A toy quadcopter needs a dark dome over its optics, one each on 100,000 toys a year. Heights are in mm from the floor under the middle, front +x. It sits on a soft ring at z 38.7, radius 22 to 25. Three 1.4 mm screws come up at radius 17, at 76, 180 and 284°, out of a carrier whose top is at z 41.7, and end at z 45.8; collars there are 3.5 mm wide inside. Four infrared emitters shine out on the diagonals at z 44 through 3.1 mm tubes that end at radius 19, and their light must leave freely. Two receivers, front and rear, look out through the dome at z 48.8 and reach z 51.3 at radius 9. A lamp in the middle should show clearly at the front, just above z 41.7, and at most faintly elsewhere. The toy may be 65 high. A child can press on the dome with 50 N.

Smoked PC hides the optics, can be made in a grade that passes infrared to the receivers, and stands a knock. It is injection moulded against a polished cavity.

The shell is part of a sphere of 24.6 mm radius with a 1 mm wall. Its top is at z 55.2, and the receivers' upper corners clear the inside by nearly 1 mm. A flange of 25 mm radius spreads the clamping over the soft ring.

Three bosses, 3.4 mm across, come down to the carrier and fit its collars. The screws bite 4.1 mm into 1.2 mm pilots. If the bosses bear all of the 50 N, that is 17 N on 6.8 mm² each at the pilot's mouth, or 2.5 MPa.

Each emitter has an open port over 4 mm wide, made by a slide, so the smoked wall doesn't weaken its beam. The front window is a notch about 5 mm wide with its sill at z 41.3. It is open to the mould's pull and needs no slide.

CAD program (build123d, mm):

```python
"""Dome."""

from math import cos, radians, sin, tan
from build123d import *

ARMS = {"front left": 45, "rear left": 135, "rear right": 225, "front right": 315}
THIN_WALL = 0.9
DRAFT = 1
SEAT_Z = 38.7
POST_R = 17
POST_ANGLES = (76, 180, 284)
DOME_R, DOME_Z, DOME_WALL = 24.6, 30.6, 1  # the sphere and the height of its centre
FLANGE_R, FLANGE_EDGE, FLANGE_TOP = 25, 1, 1.7
DOME_BOSS_D, DOME_PILOT, DOME_PILOT_DEPTH = 3.4, 1.2, 4.6
OPTICS_Z, PORT_D = 44, 4.4
WINDOW_X, WINDOW_W, WINDOW_SILL = 18.2, 5, 41.3
CARRIER_Z = 40.8
CARRIER_TOP = CARRIER_Z + THIN_WALL
PILOT_LEAD_IN = 0.35
TUBE_START = 11.2
UP = (Align.CENTER, Align.CENTER, Align.MIN)


def polar(radius, angle):
    return radius * cos(radians(angle)), radius * sin(radians(angle))


def lean(height, angle=DRAFT):
    return height * tan(radians(angle))


def level(z):
    return Plane.XY.offset(z)


def round_arms(radius=0):
    return PolarLocations(radius, len(ARMS), ARMS["front left"])


POSTS = [polar(POST_R, angle) for angle in POST_ANGLES]


def drafted(outline, start, end, angle=DRAFT):
    """The outline drawn from one height to another, narrowing as it goes."""
    with BuildPart() as prism:
        with BuildSketch(level(start)):
            add(outline)
        extrude(amount=end - start, taper=angle)
    return prism.part


def pin(d, start, end, angle=DRAFT):
    """A round boss or core pin of diameter d at its free end."""
    with BuildPart() as cone:
        with BuildSketch(Plane.XZ):
            Polygon((0, start), (d / 2 + lean(abs(end - start), angle), start), (d / 2, end), (0, end), align=None)
        revolve(axis=Axis.Z)
    return cone.part


def funnel(d, mouth, inward, size=PILOT_LEAD_IN):
    """The lead-in of a bore of diameter d whose mouth lies at that height; inward is 1 if the bore runs up from it."""
    return pin(d - 0.2, mouth, mouth + inward * (size + 0.1), 45)


def rounded(length, width, radius):
    with BuildSketch() as sketch:
        RectangleRounded(length, width, radius)
    return sketch.sketch


def dome_ball(radius):
    with BuildPart() as ball:
        with Locations((0, 0, DOME_Z)):
            Sphere(radius, rotation=(0, 0, 160))
    return ball.part


def port():
    """An emitter's port along +x."""
    with BuildPart() as hole:
        with BuildSketch(Plane.YZ.offset(TUBE_START)):
            with Locations((0, OPTICS_Z)):
                Circle(PORT_D / 2 - 0.1)
        extrude(amount=30, taper=-DRAFT)
    return hole.part


def window():
    """The window at the front: a notch that the mould forms from above."""
    with BuildPart() as notch:
        with Locations((WINDOW_X + 5, 0)):
            add(drafted(rounded(10.5, WINDOW_W + 0.5, 0.7), DOME_Z + DOME_R, WINDOW_SILL))
    return notch.part


with BuildPart() as dome:
    add(dome_ball(DOME_R))
    split(bisect_by=level(SEAT_Z))
    with BuildSketch(Plane.XZ) as flange:
        Polygon((0, SEAT_Z), (FLANGE_R, SEAT_Z), (FLANGE_R - 0.05, SEAT_Z + FLANGE_EDGE), (DOME_R - 2.2, SEAT_Z + FLANGE_TOP), (0, SEAT_Z + FLANGE_TOP), align=None)
        fillet(flange.vertices().sort_by(Axis.X)[-2], 0.6)
    revolve(axis=Axis.Z)
    add(dome_ball(DOME_R - DOME_WALL), mode=Mode.SUBTRACT)
    with BuildPart():
        with Locations(*POSTS):
            add(pin(DOME_BOSS_D, DOME_Z + DOME_R, CARRIER_TOP))
        add(dome_ball(DOME_R - DOME_WALL / 2), mode=Mode.INTERSECT)
    with Locations(level(CARRIER_TOP)), Locations(*POSTS):
        Cylinder(DOME_PILOT / 2, DOME_PILOT_DEPTH, align=UP, mode=Mode.SUBTRACT)
        add(funnel(DOME_PILOT, 0, 1, 0.25), mode=Mode.SUBTRACT)
    with round_arms():
        add(port(), mode=Mode.SUBTRACT)
    add(window(), mode=Mode.SUBTRACT)

result = dome.part
```
